- Fixed bed of a linear motor stage, 180 a year. Heights are in mm from its mounting face, other positions from its centre.
- Rails 610 × 12 at ±37.5 across, 29 up, M3 every 25. One is the reference, the other is clocked parallel.
- Magnet track 600 × 47, from 6 to 31 up, slid in along a wall at −30.5; M4 at ±110, ±220 along, −24.5 across.
- Tape scale 8 wide on a wall at +30, 20.5 up.
- End plates 622 apart: M5 at ±37.5 across, 21 up, 3 kN each.
- Magnetic rubber 3.8 × 2 in both sides at ±62.5, 28 up.
- Steel bed: M6 from below at ±50, ±150, ±250 along, ±50 across; 6 mm pins at ±200 along, +50 across.
- Or upright on a plate: toes 3.8 thick press lips 4.5 thick along both sides, and one pin, 6 deep, takes 3.3 kN.
- Earth lead on an M3 screw in the side at −62.5: +115 along, 12.5 up.

Rails, magnet track and scale must keep their places to each other, so one piece carries all three. It is 6061-T6, sawn from extruded stock and stress relieved, because the trough opens up the section. Both rail seats are then milled in one setting, and the part is anodised with its threads masked. The oxide insulates, so a toothed lock washer under the earth lead's ring bites through it.

The trough runs from end to end, so the track can slide in. Its 6 mm floor has room for 1.5 diameters of M4 thread. The reference rail lies against a 2 mm shoulder; the other has 0.3 mm free beside it for clocking.

The underside is relieved by 0.5 mm over its middle 40 mm, so the base rests on two feet. Slots 4 mm high and 5 mm deep run the full length and take the toes anywhere. The upright stage's pin bears on 6 × 5.4 mm, less its chamfer: 3,300 / 32.4 = 102 MPa. Sixteen M5 threads stand in the tops of the side walls.

The part in CadQuery (millimetres):

```python
"""Base."""

import cadquery as cq

DOWEL_FIT = 0.02  # a dowel's hole is reamed so much under its size in one piece, and over it in the other
BASE_L, BASE_W, BASE_H = 622, 125, 33
END, SIDE = BASE_L / 2, BASE_W / 2
LIP_H, SLOT_TOP, SLOT_DEPTH = 4.5, 8.5, 5  # slot for the toe clamps
GROOVE_W, BASE_GROOVE_Z, BASE_GROOVE_DEPTH = 4, 26, 2.2  # groove for the magnetic strip
WALL_Y, WALL_HOLE_Y, WALL_HOLE_X = 52, 57, (50, 150, 250, 300)
TROUGH_Y, TRACK_WALL_Y, FLOOR_Z = 30, -30.5, 6  # the motor's trough
LEDGE_Z, SHOULDER_H, SHOULDER_RELIEF = 29, 2, 0.3  # the rails' seats
RELIEF_Y, RELIEF_H = 20, 0.5  # between the two feet
BED_HOLE_X, BED_HOLE_Y, BED_DOWEL_X = (50, 150, 250), 50, 200
BASE_EARTH_X, BASE_EARTH_Z = 115, 12.5
END_SCREW_Y = 37.5
END_SCREW_Z = 21
RAIL_W = 12
RAIL_HOLES = 24
RAIL_PITCH = 25
RAIL_Y = 37.5
TRACK_SCREW_X, TRACK_SCREW_Y = (-220, -110, 110, 220), -24.5
DOWEL_HOLE = 6 + DOWEL_FIT
PITCH = {2.5: 0.45, 3: 0.5, 4: 0.7, 5: 0.8, 6: 1, 10: 1, 12: 1, 17: 1}
BOTH = (-1, 1)
NY = (0, -1, 0)
UP = (0, 0, 1)
DOWN = (0, 0, -1)


def span(size, middle=0):
    return middle - size / 2, middle + size / 2


def paired(values):
    return sorted(s * v for v in values for s in BOTH)


def row(count, pitch):
    return [(k - (count - 1) / 2) * pitch for k in range(count)]


def slab(x, y, z):
    return (
        cq.Workplane("XY")
        .box(x[1] - x[0], y[1] - y[0], z[1] - z[0], centered=False)
        .translate((x[0], y[0], z[0]))
    )


def symmetric(half):
    return [*half, *[(-u, v) for u, v in reversed(half)]]


def turned(*outline):
    """A solid of (radius, z) corners about z."""
    corners = [(0, outline[0][1]), *[c for c in outline if c[0]], (0, outline[-1][1])]
    return cq.Workplane("XZ").polyline(corners).close().revolve(360, (0, 0), (0, 1))


def bore(body, face, points, *outline):
    shape = turned(*outline).val()
    tools = [shape.moved(cq.Plane(origin=p, normal=face).location) for p in points]
    return body.cut(cq.Compound.makeCompound(tools))


def drill(body, face, points, d, depth, blind=False):
    """Holes in the face that looks along `face`; a blind one ends in the drill's point."""
    return bore(body, face, points, (d / 2, 0), (d / 2, -depth), (0, -depth - 0.3 * d * blind))


def tap(body, face, points, d, depth):
    """Blind threads, drilled three pitches deeper."""
    core, drilled = (d - PITCH[d]) / 2, depth + 3 * PITCH[d]
    return bore(
        body, face, points,
        (d / 2, 0), (d / 2, -depth), (core, -depth), (core, -drilled), (0, -drilled - 0.6 * core),
    )


RAIL_SCREWS = [(x, s * RAIL_Y) for s in BOTH for x in row(RAIL_HOLES, RAIL_PITCH)]

shoulder_y, shoulder_z, groove_y = RAIL_Y + RAIL_W / 2, LEDGE_Z + SHOULDER_H, SIDE - BASE_GROOVE_DEPTH
part = (
    cq.Workplane("YZ")
    .polyline(symmetric([
        (RELIEF_Y, RELIEF_H), (RELIEF_Y, 0), (SIDE, 0), (SIDE, LIP_H), (SIDE - SLOT_DEPTH, LIP_H),
        (SIDE - SLOT_DEPTH, SLOT_TOP), (SIDE, SLOT_TOP), (SIDE, BASE_GROOVE_Z), (groove_y, BASE_GROOVE_Z),
        (groove_y, BASE_GROOVE_Z + GROOVE_W), (SIDE, BASE_GROOVE_Z + GROOVE_W), (SIDE, BASE_H), (WALL_Y, BASE_H),
        (WALL_Y, shoulder_z), (shoulder_y, shoulder_z), (shoulder_y, LEDGE_Z), (TROUGH_Y, LEDGE_Z), (TROUGH_Y, FLOOR_Z)]))
    .close()
    .extrude(BASE_L / 2, both=True)
)
# Only the reference rail lies against its shoulder
part = part.cut(slab(span(BASE_L), (-shoulder_y - SHOULDER_RELIEF, -shoulder_y), (LEDGE_Z, shoulder_z)))
part = part.cut(slab(span(BASE_L), (TRACK_WALL_Y, -TROUGH_Y), (FLOOR_Z, LEDGE_Z)))  # the magnet track lies against this wall
part = tap(part, UP, [(x, y, LEDGE_Z) for x, y in RAIL_SCREWS], 3, 7.5)
part = tap(part, UP, [(x, s * WALL_HOLE_Y, BASE_H) for x in paired(WALL_HOLE_X) for s in BOTH], 5, 8)
part = drill(part, UP, [(x, TRACK_SCREW_Y, FLOOR_Z) for x in TRACK_SCREW_X], 4, FLOOR_Z)
part = tap(part, DOWN, [(x, s * BED_HOLE_Y, 0) for x in paired(BED_HOLE_X) for s in BOTH], 6, 10)
part = drill(part, DOWN, [(e * BED_DOWEL_X, BED_HOLE_Y, 0) for e in BOTH], DOWEL_HOLE, 8, blind=True)
part = tap(part, NY, [(BASE_EARTH_X, -SIDE, BASE_EARTH_Z)], 3, 7.5)  # earth terminal
for e in BOTH:
    part = tap(part, (e, 0, 0), [(e * END, s * END_SCREW_Y, END_SCREW_Z) for s in BOTH], 5, 12)

result = part
```
